A linear actuator has to stand off its bracket, because its motor hangs over a cable duct. This piece fills the space. Datum: centre of the actuator foot's long edge; x along that edge, y across the foot.

- Foot: 120 × 54.7 mm, M8 screws at x ±50, y 12.5 and 42.5, reaching 16.3 mm beyond the foot.
- Bracket: the same four M8 positions, screwed from behind.
- A 19.8 mm rack slides through at x 3, y 22.7 and must not touch.
- Duct: 55 mm high, from y 62.5 outwards. The motor's lowest screw head lies 0.3 mm below the foot; keep 5 mm clear of the duct.
- Load: 700 N along the rack, and 70 N across it, 460 mm from the bracket.
- At most 1.5 kg.
- 3,000 a year.

The duct and its clearance ask for at least 60.3 mm. I make the block 63.5 mm high, which leaves 8.2 mm over the duct.

In plan it matches the foot, 120 × 54.7 mm, and so ends 7.8 mm before the duct. A plain solid of this shape needs no die: it is sawn from 6061-T6 flat bar, milled square and left bright. It weighs about 1.0 kg; steel would weigh 3.0 kg and break the limit.

A 24 mm bore gives the rack 2.1 mm of room all round, so the block guides nothing and needs no fine fit.

Each end has four M8 threads, 19 mm deep, for screws that reach in 16.3 mm. Opposite holes share an axis, and about 18 mm of metal stays between their drill points. The side load's moment, 70 N × 0.46 m = 32 N m, adds at most 540 N a screw over the 30 mm spacing, little for M8.

The model, in build123d:

```python
"""Block."""

from build123d import *

LEAD_IN = 0.3
THREADS = {3: (0.5, 2.5), 4: (0.7, 3.3), 5: (0.8, 4.2), 8: (1.25, 6.8), 10: (1.5, 8.5)}  # pitch, tap drill
RACK_Y, RACK_AT = 3, 22.7
CASE_D = 54.7
FOOT_L = 120
BOLT_SPAN, BOLT_AT = 100, (12.5, 42.5)
BOLTS = [(way * BOLT_SPAN / 2, z) for way in (-1, 1) for z in BOLT_AT]  # as (x, y)
BLOCK_H, BLOCK_CHAMFER = 63.5, 0.8
BLOCK_BORE, BLOCK_THREAD_L = 24, 19


def section(outside, inside=None):
    """The half section of a turned piece from its (diameter, z) outlines, both in rising z."""
    inside = inside or [(0, outside[0][1]), (0, outside[-1][1])]
    with BuildSketch(Plane.XZ) as sketch:
        with BuildLine():
            Polyline([(d / 2, z) for d, z in outside + inside[::-1]], close=True)
        make_face()
    return sketch.sketch


def drill_depth(d, thread):
    return thread + 2 * THREADS[d][0]


def drilled(d, depth, mouth=None):
    """A blind hole with its drill point and chamfered mouth, down from z = 0."""
    mouth = mouth or d + 2 * LEAD_IN
    with BuildPart() as hole:
        revolve(section([(0.02, -depth - 0.18 * d), (d, -depth), (d, (d - mouth) / 2), (mouth, 0)]), Axis.Z)
    return hole.part


def tapped(d, thread):
    """A tapped hole with its deeper tap drill, down from z = 0."""
    with BuildPart() as hole:
        add(drilled(THREADS[d][1], drill_depth(d, thread), d + 2 * LEAD_IN))
        Cylinder(d / 2, thread, align=(Align.CENTER, Align.CENTER, Align.MAX))
    return hole.part


with BuildPart() as block:
    Box(FOOT_L, CASE_D, BLOCK_H, align=(Align.CENTER, Align.MIN, Align.MIN))
    chamfer(block.edges().filter_by(Axis.Z), BLOCK_CHAMFER)
    chamfer(block.edges().group_by(Axis.Z)[0] + block.edges().group_by(Axis.Z)[-1], BLOCK_CHAMFER / 2)
    with Locations((RACK_Y, RACK_AT)):
        Hole(BLOCK_BORE / 2)
    with Locations([Plane((*p, z), z_dir=(0, 0, way)) for p in BOLTS for z, way in ((0, -1), (BLOCK_H, 1))]):  # the far four go to the machine
        add(tapped(8, BLOCK_THREAD_L), mode=Mode.SUBTRACT)

result = block.part
```
